We need the outer covering for two window bays of a cargo helicopter's cabin side. It closes the side against rain and carries up to 10 kN of upright shear between the frames.

Datum: the middle frame and the underside of the frames.
- Frames stand at 0 and ±550 mm (535 at the nose), each 30 wide. The next coverings meet yours at ±550; at the nose, yours ends there too.
- The frames' outside is 739 from the cabin's centre plane and 1,698 high, with corner radii of 299 at the roof and 149 at the belly.
- A flat roof strip reaches 440 from the centre plane, a belly strip 590. Both lie over your edges.
- Two panes of 410 x 340, corner radius 95, sit at ±275, 1,149 up. They are bonded from inside and need 20 all round.

The same piece should serve left and right. We build 60 a year.

Everything curved here bends about one axis, so a flat blank can be cut by laser and rolled; no press tool is needed for 60 a year. I choose 5052-H32, which rolls well and stands weather, 1 mm thick.

The skin is 1,099 long, which leaves a 1 mm seam to its neighbours on the frames. It rolls round the roof at R300 and the belly at R150, then runs flat for 25 at both ends, under the strips, as bonding laps.

The window openings are 370 x 300 with corners of R75: 20 smaller than the panes on every side. At a window, 950 mm of the flat side remains, so 10 kN gives 10.5 MPa of shear. The sheet may wrinkle between frames well before it is overstressed, and I accept that.

The openings lie symmetrically about the middle frame. Turned half round, the skin fits the other side.

The part in CadQuery (millimetres):

```python
"""Side skin, as it lies on the right side. x = 0 is the middle frame, y = 0 the cabin's centre plane; the underside of the frames is at z = 251."""

import cadquery as cq

BELLY, ROOF = 250, 1950
HALF = 740  # half the width
ROOF_R, BELLY_R = 300, 150
SKIN, SKIN_LAP, SEAM = 1, 25, 1
BAY, FIRST_FRAME, BAYS = 550, -2855, 11
STATIONS = [FIRST_FRAME + BAY * k for k in range(BAYS + 1)]
WINDOW_Z, WINDOW_W, WINDOW_H, WINDOW_R = 1400, 410, 340, 95
WINDOW_BORDER = 20
WINDOWS = [x + BAY / 2 for x in STATIONS[:-1]]

start = STATIONS[5]
end = STATIONS[7]
origin = STATIONS[6]

skin = (
    cq.Workplane("YZ", origin=(start - origin + SEAM / 2, 0, 0))
    .moveTo(SKIN_LAP + BELLY_R - HALF, BELLY)
    .lineTo(BELLY_R - HALF, BELLY)
    .tangentArcPoint((-HALF, BELLY + BELLY_R), relative=False)
    .lineTo(-HALF, ROOF - ROOF_R)
    .tangentArcPoint((ROOF_R - HALF, ROOF), relative=False)
    .lineTo(SKIN_LAP + ROOF_R - HALF, ROOF)
    .lineTo(SKIN_LAP + ROOF_R - HALF, ROOF - SKIN)
    .lineTo(ROOF_R - HALF, ROOF - SKIN)
    .tangentArcPoint((SKIN - HALF, ROOF - ROOF_R), relative=False)
    .lineTo(SKIN - HALF, BELLY + BELLY_R)
    .tangentArcPoint((BELLY_R - HALF, BELLY + SKIN), relative=False)
    .lineTo(SKIN_LAP + BELLY_R - HALF, BELLY + SKIN)
    .close()
    .extrude(end - start - SEAM)
)

window_outline = (
    cq.Sketch()
    .push([(x - origin, WINDOW_Z) for x in WINDOWS if start < x < end])
    .rect(WINDOW_W - 2 * WINDOW_BORDER, WINDOW_H - 2 * WINDOW_BORDER)
    .reset()
    .vertices()
    .fillet(WINDOW_R - WINDOW_BORDER)
    .reset()
)
skin = skin.cut(cq.Workplane("XZ").placeSketch(window_outline).extrude(HALF + 1))

result = skin
```
